A drum-shaped guard encloses the cable chain round a welding positioner's tilt joint. This piece forms the drum's rear wall on one side of the vertical centre line; a second one closes the other side.

- It lies against a steel wall 15 mm thick, whose round head is 640 mm across on the tilt axis.
- M5 x 20 screws come through that wall from behind, on a 620 mm circle at 15°, 55°, 95° and 135° from the top, mirrored on the other side.
- The drum's rim, 826 mm inside, joins its outer edge.
- The chain slides past 7 mm in front of the wall.
- A fixed trough 540 mm across stands inside.
- Cables, a stop, a sensor and the chain's fixed end stand on the wall between 308 and 408 mm below the axis, up to 101 mm either side of centre.
- The guard must come off sideways with all of these in place.
- Spatter and grinding dust; 80 pieces a year.

The chain leaves only 7 mm, and the screws need thread. A 5 mm sheet meets both: the M5 screws reach 5 mm past the wall and fill its thickness, and the chain still has 2 mm.

I cut it by laser from 304 stainless, which needs no paint where the chain rubs. The outer radius of 413 mm meets the inside of the rim. The 596 mm bore laps the wall's head by 22 mm and clears the fixed trough by 28 mm.

At the bottom a notch reaches 108 mm from the centre line, 7 mm beyond the widest fixed item. It starts 250 mm below the axis, so it cuts right through the ring and lets the piece slide away sideways.

The straight edge stops 0.75 mm short of the centre line, leaving a 1.5 mm seam. The piece is flat and tapped right through, so turned over it fits the other side.

The part in CadQuery (millimetres):

```python
"""Guard back. The far half; turned over, it is the near one."""

import math
import cadquery as cq


def circle_of(pcd, count, start=0, pitch=None):
    """Hole centres on a pitch circle, evenly spaced or `pitch` degrees apart."""
    turns = [math.radians(start + k * (pitch or 360 / count)) for k in range(count)]
    return [(pcd / 2 * math.cos(a), pcd / 2 * math.sin(a)) for a in turns]


SKIN_T = 2  # sheet of the drum's rim
GUARD_D = 830
GUARD_BORE = 596
GUARD_T = 5
GUARD_M = 5
GUARD_SEAM, GUARD_NOTCH = 1.5, (108, 250)  # two halves that come off sideways; half width and start of the gap for cables, stop and sensor
GUARD_SCREWS = circle_of(620, 4, -45, 40)  # of the far half, put in from behind


notch_half, notch_start = GUARD_NOTCH

half = (
    cq.Workplane("XY", origin=(GUARD_SEAM / 2, 0, 0))
    .box(GUARD_D, GUARD_D, GUARD_T, centered=(False, True, False))
)
notch = (
    cq.Workplane("XY")
    .center(0, -GUARD_D / 2)
    .rect(2 * notch_half, GUARD_D - 2 * notch_start)
    .extrude(GUARD_T)
)
screws = cq.Workplane("XY").pushPoints(GUARD_SCREWS).circle(GUARD_M / 2).extrude(GUARD_T)

result = (
    cq.Workplane("XY")
    .circle(GUARD_D / 2 - SKIN_T)
    .circle(GUARD_BORE / 2)
    .extrude(GUARD_T)
    .intersect(half)
    .cut(notch)
    .cut(screws)
)
```
